Job: give the screws of a hatch hinge something to bite on behind a 3 mm ASA skin. The front hatch of our survey boat has two friction hinges with two leaves each, so four of these go into a boat and 600 into a year's boats.

Take the skin's inner face as datum. Two M4 screws, 23 mm apart, come through it and stand 7 mm proud. Each hinge resists with 3 N m, and its leaf ends 12 mm beyond the line of the screws, so it pries on them. Once the boat is closed nobody can reach behind the skin with a spanner. Rain and spray sit on the hinge, and no water may follow the screws inside.

Prying first: 3 N m over 12 mm pulls with 250 N, or 125 N a screw. Threads in ASA would creep under that; in 6061 aluminium 7 mm of M4 hardly notices it.

I saw the piece from flat bar, 12 mm wide and 35 mm long, which leaves 6 mm from each screw's axis to the nearest edges. It is bonded to the skin, and the face less its two holes is about 395 mm², so the 250 N, which draw the bar against the skin, press on it with 0.6 MPa. The glue isn't pulled by them: it holds the bar in place while the screws go in, and seals the joint round their holes.

The threads are blind, to keep water out. They are 9 mm deep, 2 mm more than the screws need, and the drill goes to about 10.8 mm. A thickness of 15 mm leaves a closed floor behind that. Both holes are made in a jig, and the bar is anodised against the damp.

CAD program (build123d, mm):

```python
"""Front hinge backing."""

from build123d import *

PITCH = {3: 0.5, 4: 0.7, 6: 1}
HINGE_HOLES = {"front": (14, 23), "rear": (18, 39)}  # from the pin, apart
BACKING_W, BACKING_T, BACKING_TAPPED = 12, 15, 9  # bars bonded behind the hinges; their threads are blind, so no water follows the screws
SIDES = (-1, 1)


def rod(d, z0, z1):
    return Solid.make_cylinder(d / 2, abs(z1 - z0), Plane.XY.offset(min(z0, z1)))


def bar(length, width, z0, z1, radius=0.0):
    """A block about the z axis, with round upright edges."""
    block = Solid.make_box(length, width, z1 - z0, Plane((-length / 2, -width / 2, z0)))
    return block.fillet(radius, block.edges().filter_by(Axis.Z)) if radius else block


def drilled(d, depth):
    """The depth to which a blind thread's core is drilled."""
    return depth + 2.5 * PITCH[d]


def tapped(d, depth):
    """A blind thread down from z = 0."""
    return rod(d, 1, -depth).fuse(rod(d - PITCH[d], -depth, -drilled(d, depth)))


FLIP = Rot(180, 0, 0)


def backing_holes(lid):
    return [Pos(0, side * HINGE_HOLES[lid][1] / 2) * FLIP for side in SIDES]


lid = "front"

with BuildPart() as block:
    add(bar(BACKING_W, HINGE_HOLES[lid][1] + BACKING_W, 0, BACKING_T))
    add([place * tapped(4, BACKING_TAPPED) for place in backing_holes(lid)], mode=Mode.SUBTRACT)

result = block.part
```
